This part carries a thermal cycler's heat sink and leads its exhaust to vents in the housing's sides; none may return to the fan. Measure from the fan's axis, x across, y back, z from the tops of the four M4 standoffs below, at (±74, ±46).

- Fan: 120 x 120 x 38 mm, blows up, screws at (±52.5, ±52.5), leads to the right at z 34. Fingers from below must not reach its blades.
- Sink: 200 x 124 mm, top at z 102, fins along x with their tips at z 52. M4 threads in its long edges at x ±90, z 97. With all that it bears it weighs at most 68 N.
- Housing: side walls at x ±123 or more, vents above z 61. Foam will close the remaining gaps.
- Power board: behind, on M3 standoffs at x ±79, z 12.5 and 70.5.

Plan for 1,500 a year.

An open box round the fan can hold the sink and guide the air at once. It is laser-cut and bent from 1.5 mm galvanised steel, without tools of its own.

The long walls stand 124 mm apart inside, so the sink fits between them and hangs on four screws, with at most 68 / 4 = 17 N each on average. Above z 49.5 these walls widen to x ±121 and lead the exhaust out to the vents. The last 2 to 3 mm are left to the foam.

The end walls stop lower and turn outward as ledges. Their tops lie at z 51.5, half a millimetre under the fins' tips, so exhaust cannot fall back to the intake.

The fan stands on the floor, which leaves 12 mm between it and the fins for the air to spread. Below it the floor has 17 slots 4 mm wide, with 2 mm bars between them, which keep fingers from the blades. These begin 2 mm above the fan's lower face, so 3.6 mm from the floor's underside, and ISO 13857 asks for 2 mm behind a slot this wide. Slots of 8 mm would leave about 76 cm² open instead of 60 cm², but they would need 20 mm.

CAD program (CadQuery, mm):

```python
"""Duct. An open box round the fan; its ledges and wings lead the air from the fins to the side vents."""

from math import sqrt
import cadquery as cq

DECK_Z = 172
SHEET = 1.5
CHASSIS_T = 2
CHASSIS_Z = 28.5
CHASSIS_TOP = CHASSIS_Z + CHASSIS_T
LEG_H = 30
LEGS = [(x, y) for x in (-74, 74) for y in (-46, 46)]
DUCT_Z, DUCT_X, DUCT_WING, DUCT_LEDGE, FAN_LEAD_Z = CHASSIS_TOP + LEG_H, 88, 121, 51.5, 34
FAN_PITCH = 105
FAN_BORE = 115.6
FAN_SCREWS = [(x, y) for x in (-FAN_PITCH / 2, FAN_PITCH / 2) for y in (-FAN_PITCH / 2, FAN_PITCH / 2)]
POWER_Z = 93
POWER_POSTS = [(u, v) for u in (-79, 79) for v in (-20, 38)]
DECK_T = 2
FLANGE_T = 2.5
GASKET_T = 2
SQUEEZE = 0.65
FLANGE_TOP = -DECK_T - GASKET_T + SQUEEZE
BLOCK_Z = FLANGE_TOP - FLANGE_T
GRAPHITE_T = 0.2
MODULE_T = 3.3
SINK_TOP = BLOCK_Z - MODULE_T - 2 * GRAPHITE_T
SINK_W = 124
SINK_BASE = 10
SINK_SCREW_X = 90
SINK_SCREW_Z = SINK_TOP - SINK_BASE / 2


def bend(centre, first, second, length, t):
    """A quarter bend in sheet, inner radius t, between two directions from its centre."""
    normal = cq.Vector(first).cross(cq.Vector(second))
    mid = t * sqrt(0.5)
    return (
        cq.Workplane(cq.Plane(centre, first, normal))
        .moveTo(t, 0)
        .lineTo(2 * t, 0)
        .threePointArc((2 * mid, 2 * mid), (0, 2 * t))
        .lineTo(0, t)
        .threePointArc((mid, mid), (t, 0))
        .close()
        .extrude(length / 2, both=True)
    )


def mirrored(half):
    """An outline that is symmetric about x = 0, from its right half."""
    return [*half, *[(-x, y) for x, y in reversed(half)]]


t, top, side = SHEET, DECK_Z + SINK_TOP - 1 - DUCT_Z, SINK_W / 2
long, short, end = DUCT_X - t - 2, side - t - 2, side - 0.4

duct = (
    cq.Workplane("XY")
    .polyline(mirrored([(long, t - side), (DUCT_X - t, -short), (DUCT_X - t, short), (long, side - t)]))
    .close()
    .extrude(t)
)
for x in range(-48, 49, 6):  # finger guard; the blades begin 3.6 mm from its underside, too near for slots over 4 mm
    slot = 2 * round(sqrt((FAN_BORE / 2 - 5) ** 2 - x**2))
    duct = duct.moveTo(x, 0).slot2D(slot + 4, 4, 90).extrude(t, combine="cut")
for places, d in ((FAN_SCREWS, 5.5), (LEGS, 4.5)):
    duct = duct.pushPoints(places).circle(d / 2).extrude(t, combine="cut")

for s in (-1, 1):
    side_wall = (
        cq.Workplane("XZ", origin=(0, s * (side + t / 2), 0))
        .polyline(mirrored([(long, 2 * t), (long, 5), (DUCT_X + t, 10), (DUCT_X + t, DUCT_LEDGE - 2), (DUCT_WING, DUCT_LEDGE - 2), (DUCT_WING, top)]))
        .close()
        .extrude(t / 2, both=True)
        .edges("|Y")
        .filter(lambda e: e.Center().z > 20)
        .fillet(2)
        .pushPoints([(x, DECK_Z + SINK_SCREW_Z - DUCT_Z) for x in (-SINK_SCREW_X, SINK_SCREW_X)])
        .circle(2.25)
        .extrude(t, both=True, combine="cut")
    )
    end_wall = (
        cq.Workplane("YZ", origin=(s * (DUCT_X + t / 2), 0, 0))
        .polyline(mirrored([(short, 2 * t), (short, 5), (end, 8), (end, DUCT_LEDGE - 2 * t)]))
        .close()
        .extrude(t / 2, both=True)
    )
    if s > 0:
        side_wall = (
            side_wall.pushPoints([(u, POWER_Z - DUCT_Z + v) for u, v in POWER_POSTS])
            .circle(2.1)
            .extrude(t, both=True, combine="cut")
        )
        end_wall = end_wall.moveTo(0, FAN_LEAD_Z).circle(6).extrude(t, both=True, combine="cut")
    ledge = cq.Workplane("XY", origin=(s * (DUCT_X + 2 * t + DUCT_WING) / 2, 0, DUCT_LEDGE - t)).box(
        DUCT_WING - DUCT_X - 2 * t, 2 * end, t, centered=(True, True, False)
    )
    duct = (
        duct.union(bend((0, s * (side - t), 2 * t), (0, 0, -1), (0, s, 0), 2 * long, t))
        .union(side_wall)
        .union(bend((s * (DUCT_X - t), 0, 2 * t), (0, 0, -1), (s, 0, 0), 2 * short, t))
        .union(end_wall)
        .union(bend((s * (DUCT_X + 2 * t), 0, DUCT_LEDGE - 2 * t), (-s, 0, 0), (0, 0, 1), 2 * end, t))
        .union(ledge)
    )

result = duct
```
